Inside a sealed motor, one part holds the rear bearing and the position sensor in line; 1,000 a year. Positions run rearward from the tube's shoulder, where it seats.

- Tube: bore 100, shoulder bore 97. Four M4 screws on a 92 circle at 30° clamp the part; their heads bear at 6.
- Bearing 40 x 12, from 1 to 13. It must slide as the shaft grows. A spring behind it needs 2 and pushes with 70 N.
- Sensor 36.8 x 16, from 18. A ring with three M3 on a 45 circle clamps it. Three M3 spacers between them carry a board. Fingers must turn the sensor for setting.
- Passing through: a 13 mm square power connector at radius 35, 75°; a temperature sensor's leads in a 10 mm grommet at radius 40, 255°. An M4 earth screw sits at radius 35, 275°.

The bearing carries 162 N at about 130 °C.

The load is light and the place is dry, so I choose aluminium 6061, which is quick to cut. It is turned from bar, with rim and bearing seat in one chucking so that they run true. Milling, drilling and tapping follow.

A disc 6 thick and 99.9 across sits on the shoulder. A 54 mm hub behind it holds bearing and sensor, with a 3 mm web between.

The bearing seat is 40.02, so the ring slides. At 130 °C aluminium outgrows the steel ring by about 0.05, and the ring could creep round. A groove in the seat, 2 wide and 42.5 across, takes an O-ring that holds it.

The sensor's seat is 15.6 deep for its 16, so the clamp ring always bears on the sensor and not on the hub. Two windows, 15 wide and 10 deep, let finger and thumb turn it. The power connector passes through a 16 mm slot that is open at the rim.

CAD program (build123d, mm):

```python
"""Bearing plate. z runs rearward; the tube's shoulder, the brief's zero, lies at z = 154."""

import math
from build123d import *

LEAD = 0.5
SLIP = 0.1  # play in the tube's bore, taken off the plate's rim
REAR_BEARING, REAR_BEARING_Z = (17, 40, 12), 155  # 6203, floating
CREEP_GROOVE_D = 42.5
CREEP_GROOVE_W = 2
WAVE_ROOM = 2
TIE_CIRCLE = 92
TIE_TURN = 30
TIE_HOLE = 4.5
STATOR_D = 100
SENSOR_R = 40
SENSOR_TURN = 255
HEADER_TURN = 75
PLATE_Z, PLATE_T, PLATE_HUB_D, PLATE_WEB_D = 154, 6, 54, 30
WINDOW_W, WINDOW_FROM, WINDOW_R, LEAD_HOLE = 16, 27.5, 4.5, 10  # the plugs pass through
EARTH_R = 35
EARTH_TURN = 275
RESOLVER = (9.52, 36.8, 16)
RESOLVER_Z = 172
CLAMP_NIP = 0.4
HUB_CIRCLE = 45
HUB_DEPTH = 8
CLAMP_TURN = 30
THUMB_W = 15
THUMB_DEPTH = 10
THUMB_TURN = 120
REAR_BEARING_END = REAR_BEARING_Z + REAR_BEARING[2]
RESOLVER_END = RESOLVER_Z + RESOLVER[2]
HUB_END = RESOLVER_END - CLAMP_NIP
PLATE_BACK = PLATE_Z + PLATE_T
DOWN = (Align.CENTER, Align.CENTER, Align.MAX)


def polar(radius, angle):
    return radius * math.cos(math.radians(angle)), radius * math.sin(math.radians(angle))


def rounded(corners, plane=Plane.XZ):
    """The sketch inside an outline."""
    with BuildSketch() as sketch:
        Polygon(*[c[:2] for c in corners], align=None)
        for x, y, radius in (c for c in corners if len(c) == 3):
            fillet(sketch.vertices().sort_by_distance((x, y, 0))[0], radius)
    return plane * sketch.sketch


def ring(bore, outside, z0, z1):
    return rounded([(bore / 2, z0), (outside / 2, z0), (outside / 2, z1), (bore / 2, z1)])


def drill_depth(pitch, depth):
    return depth + 3 * pitch


def tapped(thread, pitch, depth, sink=None, angle=90):
    """Half section of a blind tapped hole below z = 0, with its countersink and the drill's point."""
    core, drilled, sink = (thread - pitch) / 2, drill_depth(pitch, depth), sink or thread + 0.4
    return [(0, 0), (sink / 2, 0), (thread / 2, (thread - sink) / 2 / math.tan(math.radians(angle / 2))), (thread / 2, -depth), (core, -depth), (core, -drilled), (0, -drilled - core * math.tan(math.radians(20)))]


def bit(corners):
    """The solid that a hole of this half section takes away."""
    with BuildPart() as hole:
        revolve(rounded(corners), Axis.Z)
    return hole.part


PLATE_D = STATOR_D - SLIP
POCKET_END = REAR_BEARING_END + WAVE_ROOM
FLOAT_D, RESOLVER_SEAT = REAR_BEARING[1] + 0.02, RESOLVER[1] + 0.04
PLATE_RIM = [(PLATE_D / 2 - LEAD, PLATE_Z), (PLATE_D / 2, PLATE_Z + LEAD), (PLATE_D / 2, PLATE_BACK - LEAD)]
PLATE_HUB = [(PLATE_D / 2 - LEAD, PLATE_BACK), (PLATE_HUB_D / 2, PLATE_BACK, 0.5), (PLATE_HUB_D / 2, HUB_END - LEAD), (PLATE_HUB_D / 2 - LEAD, HUB_END)]
PLATE_REAR_BORE = [(RESOLVER_SEAT / 2 + LEAD, HUB_END), (RESOLVER_SEAT / 2, HUB_END - LEAD), (RESOLVER_SEAT / 2, RESOLVER_Z), (PLATE_WEB_D / 2, RESOLVER_Z)]
PLATE_FRONT_BORE = [(PLATE_WEB_D / 2, POCKET_END), (FLOAT_D / 2, POCKET_END), (FLOAT_D / 2, PLATE_Z + LEAD), (FLOAT_D / 2 + LEAD, PLATE_Z)]
CREEP_Z = REAR_BEARING_Z + REAR_BEARING[2] / 2
CREEP_GROOVE = (CREEP_GROOVE_D, CREEP_Z - CREEP_GROOVE_W / 2, CREEP_Z + CREEP_GROOVE_W / 2)

with BuildPart() as plate:
    revolve(rounded(PLATE_RIM + PLATE_HUB + PLATE_REAR_BORE + PLATE_FRONT_BORE), Axis.Z)
    revolve(ring(PLATE_WEB_D, *CREEP_GROOVE), Axis.Z, mode=Mode.SUBTRACT)
    with BuildSketch(Plane.XY.offset(PLATE_Z)):
        with PolarLocations(TIE_CIRCLE / 2, 4, TIE_TURN):
            Circle(TIE_HOLE / 2)
        with PolarLocations(WINDOW_FROM, 1, HEADER_TURN):
            RectangleRounded(2 * WINDOW_W, WINDOW_W, WINDOW_R, align=(Align.MIN, Align.CENTER))
        with Locations(polar(SENSOR_R, SENSOR_TURN)):
            Circle(LEAD_HOLE / 2)
        with Locations(polar(EARTH_R, EARTH_TURN)):
            Circle(4 / 2)  # M4, for the earth screw
    extrude(amount=PLATE_T, mode=Mode.SUBTRACT)
    with Locations((0, 0, HUB_END)):
        with PolarLocations(HUB_CIRCLE / 2, 6, CLAMP_TURN):
            add(bit(tapped(3, 0.5, HUB_DEPTH)), mode=Mode.SUBTRACT)
        Box(2 * PLATE_HUB_D, THUMB_W, THUMB_DEPTH, rotation=(0, 0, THUMB_TURN), align=DOWN, mode=Mode.SUBTRACT)

result = plate.part
```
